The forearm's crank gets its drive from this wheel, which turns on the shoulder shaft. Datum: shaft axis and the wheel's belt-side face; the crank points to 180°.

- Belt: HTD 8M, 30 wide, centred at 16, from 24 teeth at 4:1. It transmits 300 N m at peak and 540 when the clutch slips.
- Bearings: two 60 x 78 x 10, at 8 to 18 and 60 to 70.
- Crank: 20 thick, bore Ø122, seated at 52. Six M8 on Ø142 from 30°, and a Ø8 pin at 0°.
- On the datum face: a balancing cylinder's Ø20 pin with an M10 screw, at radius 90, −28°, loaded with 1.8 kN. Two Ø16 stop pins at radius 100, 105.4° and 261.6°, take 45 J in 10 mm.

A shaft flange turns at 77. Sixty yearly.

Belt wheel, bearing housing and crank seat must share one axis, so I make them one turned piece. It is 7075-T6, strong enough for threads and pressed pins at a third of steel's weight.

The ratio gives 96 teeth on Ø243, 32 wide. Behind them the body steps down to a Ø160 hub that backs the crank, and a Ø121.85 spigot that centres it and ends at 72, clear of the shaft's flange. Both bearings press against a Ø72 land between them.

The crank is driven by friction: six M8 at 15 kN each hold 6 × 15 × 0.15 × 71 = 960 N m. At slip the belt's 540 and the cylinder's 1.8 × 90 = 160 make 700. A stop hit is the worst: if the force rises evenly it reaches 2 × 45 / 10 = 9 kN, which at radius 100 is 900 N m. The cylinder and a braked belt can hold the wheel back with their 700 as well, while the arm runs on. Friction alone doesn't hold these 1600. The Ø8 pin that locates the crank must take the other 640, which at radius 71 is 9 kN. That is 180 N/mm² in shear, so the pin must be a hardened one; over 12 mm of depth it presses the wheel with only 94.

The stop pins' holes run right through the toothed rim and leave 10 mm to the groove bottoms. The cylinder's pin sits 8 deep, so its screw only clamps.

The part in build123d (millimetres):

```python
"""Crank pulley. z runs along the shaft toward the crank; the datum face lies at z = 16."""

import math
from functools import cache
from build123d import *

CRANK_LEAD = 31  # the crank points this far above the forearm
DROOP = 41
THREAD = {3: 0.5, 4: 0.7, 5: 0.8, 6: 1, 8: 1.25, 10: 1.5, 12: 1.75, 16: 2, 20: 2.5}
BEARINGS = {"6000": (10, 26, 8), "6002": (15, 32, 9), "6205": (25, 52, 15), "6802": (15, 24, 5), "6805": (25, 37, 7), "6807": (35, 47, 7), "6905": (25, 42, 9),
            "3805": (25, 37, 10), "61812": (60, 78, 10)}
WIDE_SLIP = 0.15  # a spigot over 100 across is turned this much smaller than its bore
SEAT_GRIP = 0.012  # K7 seat of an outer ring that is pressed in
LEAD = 0.5  # lead-in chamfer
BELT_8M = dict(pitch=8, sink=0.69, root=2.6, tip=0.9, deep=3.6, thick=2.6, wide=30)  # HTD 8M
GROOVE_FLANK = 6
STOP_MARGIN = 2  # degrees from the end of the controller's range to the stop
BUFFER_D = 56
STOP_PIN_D = 16
STOP_HOLE = round(STOP_PIN_D - 0.03, 2)
BIG_TEETH = 96
BIG_W = 32
SHAFT_SHOULDER = 86
SPACER_L = 42
CRANK_PULLEY_Z = 16
CRANK_LEVER_R = 90
CRANK_LEVER_ANGLE = -18
LEVER_PIN_D = 20
LEVER_PIN_SINK = 8
CRANK_Z, CRANK_T, CRANK_HUB_D, CRANK_SPIGOT, CRANK_PCD, CRANK_SCREWS = 68, 20, 160, 122, 142, 6
DROOP_RANGE = (-35, 70)  # the forearm below level, as the crank sets it
CRANK_STOP_ANGLE = 170
CRANK_STOP_R = 100
FINGER_HALF = 12
FLIP = Rot(180, 0, 0)


def polar(radius, angle):
    return radius * math.cos(math.radians(angle)), radius * math.sin(math.radians(angle))


def tan(angle):
    return math.tan(math.radians(angle))


def circle_of(pcd, count, start=0):
    return [polar(pcd / 2, start + 360 * k / count) for k in range(count)]


def above(points, z):
    """Places at height z from which holes and screws go down."""
    return [Pos(x, y, z) for x, y in points]


def below(points, z):
    """Places at height z from which holes and screws go up."""
    return [Pos(x, y, z) * FLIP for x, y in points]


def profile(start, outside, inside=(), lead=LEAD):
    """Half section of a turned piece about z. Outside and inside are steps (diameter, up to z); sharp edges get a lead-in."""
    def side(steps):
        return [p for (d, to), z in zip(steps, [start] + [s[1] for s in steps]) for p in (Vector(d / 2, 0, z), Vector(d / 2, 0, to))]
    points, broken = side(outside) + side(list(inside) or [(0, outside[-1][1])])[::-1], []
    for a, b, c in zip(points[-1:] + points, points, points[1:] + points[:1]):
        if lead and b.X > 0 and (b - a).cross(c - b).Y < 0 and min((b - a).length, (c - b).length) >= 2.8 * lead:
            broken += [b + (a - b).normalized() * lead, b + (c - b).normalized() * lead]
        else:
            broken.append(b)
    return Face(Wire.make_polygon(broken))


def cutter(*points):
    """A round cutter from its half outline (r, z), which starts and ends on the axis."""
    return Solid.revolve(Face(Wire.make_polygon([(r, 0, z) for r, z in points])), 360, Axis.Z)


def tapped(places, size, depth):
    """Blind tapped holes, drilled two pitches deeper."""
    core, end = round(size - THREAD[size] + 0.01, 1) / 2, depth + 2 * THREAD[size]
    tool = cutter((0, 0), (size / 2, 0), (size / 2, -depth), (core, -depth), (core, -end), (0, -end - core * tan(20)))
    return [at * tool for at in places]


def bored(places, diameter, depth, lead=0):
    """Plain holes, with a lead-in where something is fitted."""
    mouth = [(diameter / 2 + lead, 0), (diameter / 2, -lead)] if lead else [(diameter / 2, 0)]
    tool = cutter((0, 0), *mouth, (diameter / 2, -depth), (0, -depth))
    return [at * tool for at in places]


def pulley_d(teeth, belt):
    return round(teeth * belt["pitch"] / math.pi - 2 * belt["sink"], 2)


def groove_form(teeth, belt):
    """One side of an HTD groove on +x, from its bottom outward: the root arc's centre, the flank's two ends, the tip arc's centre, and that arc's end on the rim."""
    rim, along, across = pulley_d(teeth, belt) / 2, Vector(polar(1, GROOVE_FLANK)), Vector(polar(1, GROOVE_FLANK + 90))
    root = Vector(rim - belt["deep"] + belt["root"], 0)
    beside = root + across * (belt["root"] + belt["tip"])
    tip = beside + along * (math.sqrt((rim - belt["tip"]) ** 2 - beside.dot(across) ** 2) - beside.dot(along))
    return root, root + across * belt["root"], tip - across * belt["tip"], tip, tip.normalized() * rim


def grooves(teeth, belt, start, end):
    """The grooves of an HTD pulley: a round root, leaning flanks and round tips."""
    root, low, high, tip, rim = groove_form(teeth, belt)
    crest, beyond = tip + ((high + rim) / 2 - tip).normalized() * belt["tip"], rim + Vector(1, 0)
    side = [Edge.make_line(low, high), Edge.make_three_point_arc(high, crest, rim), Edge.make_line(rim, beyond)]
    ends = [Edge.make_three_point_arc(low, root - Vector(belt["root"], 0), (low.X, -low.Y)), Edge.make_line(beyond, (beyond.X, -beyond.Y))]
    groove = Solid.extrude(Pos(0, 0, start) * Face(Wire(side + ends + [edge.mirror(Plane.XZ) for edge in side])), (0, 0, end - start))
    return [Rot(0, 0, 360 * (k + 0.5) / teeth) * groove for k in range(teeth)]


def cut(*tools):
    """Takes lists of cutters out of the part that is being built."""
    add([tool for group in tools for tool in (group if isinstance(group, list) else [group])], mode=Mode.SUBTRACT)


CRANK_HOLES, CRANK_DOWEL = circle_of(CRANK_PCD, CRANK_SCREWS, 30), polar(CRANK_PCD / 2, 0)
CRANK_TURN = DROOP - CRANK_LEAD
CRANK_LEVER = polar(CRANK_LEVER_R, CRANK_LEVER_ANGLE - CRANK_TURN)
CRANK_BEARINGS = [SHAFT_SHOULDER - 10, SHAFT_SHOULDER - 20 - SPACER_L]
BESIDE_FINGER = math.degrees(math.asin((BUFFER_D / 2 + FINGER_HALF) / CRANK_STOP_R)) + STOP_MARGIN
PULLEY_BUFFERS = [polar(CRANK_STOP_R, CRANK_STOP_ANGLE + side * BESIDE_FINGER - droop + CRANK_LEAD) for side, droop in zip((1, -1), DROOP_RANGE)]


@cache
def make_crank_pulley():
    teeth_end, end, seat = CRANK_PULLEY_Z + BIG_W, CRANK_Z + CRANK_T, BEARINGS["61812"][1] - SEAT_GRIP
    with BuildPart() as pulley:
        revolve(profile(CRANK_PULLEY_Z, [(pulley_d(BIG_TEETH, BELT_8M), teeth_end), (CRANK_HUB_D, CRANK_Z), (CRANK_SPIGOT - WIDE_SLIP, end)],
                        [(seat, CRANK_BEARINGS[1] + 10), (seat - 6, CRANK_BEARINGS[0]), (seat, end)]), Axis.Z)
        cut(grooves(BIG_TEETH, BELT_8M, CRANK_PULLEY_Z, teeth_end), tapped(above(CRANK_HOLES, CRANK_Z), 8, 18), bored(above([CRANK_DOWEL], CRANK_Z), 8, 14, LEAD))
        cut(bored(below([CRANK_LEVER], CRANK_PULLEY_Z), LEVER_PIN_D, LEVER_PIN_SINK, LEAD), bored(below([CRANK_LEVER], CRANK_PULLEY_Z), 10, BIG_W), bored(below(PULLEY_BUFFERS, CRANK_PULLEY_Z), STOP_HOLE, BIG_W, LEAD))
    return pulley.part


result = make_crank_pulley()
```
